A camera bracket rests on a car door's sill through this piece, which must protect paint and trim and keep the bracket from sliding. The bracket's underside is flat aluminium, 100 mm wide along the window. Taking the edge nearest the glass as datum, the sill is flat for about 40 mm, and an 11.4 mm countersink for a camera screw is centred 66.5 mm out. That screw must stay reachable with a coin.

The sill pushes up with as much as 90 N, at times mostly along the outer edge. Expect rain, sun and grit. We build 600 brackets a year, with one of these on each.

Rubber gives both the grip and the protection. I choose chloroprene for its weather resistance, in a cloth-reinforced sheet whose ply keeps the piece from stretching when it is handled and glued.

It is a plain rectangle, 101 x 36 mm. The 36 mm stays on the flat of the sill and ends about 25 mm short of the countersink. The extra millimetre of width lets a slightly skewed pad still cover the metal. Spread evenly, 90 N is only 0.025 MPa, so thickness isn't a matter of strength: 2 mm takes up grit and small unevenness, while a much thicker pad would let the camera rock.

One thickness and a plain outline suit a steel-rule die, which is cheap enough for this number. The corners have a 0.5 mm radius.

The model, in CadQuery:

```python
"""Sill pad. The origin is the middle of the glued face; the bracket's edge nearest the glass is at y = 18."""

import cadquery as cq

WIDTH = 100
PAD_T = 2
PAD_W = WIDTH + 1  # overhangs the bracket by 0.5 at each end
PAD_R = 0.5
SILL_PAD_L = 36
width = PAD_W
length = SILL_PAD_L

pad = (
    cq.Workplane("XY")
    .rect(width, length)
    .extrude(PAD_T)
    .edges("|Z")
    .fillet(PAD_R)
)

result = pad
```
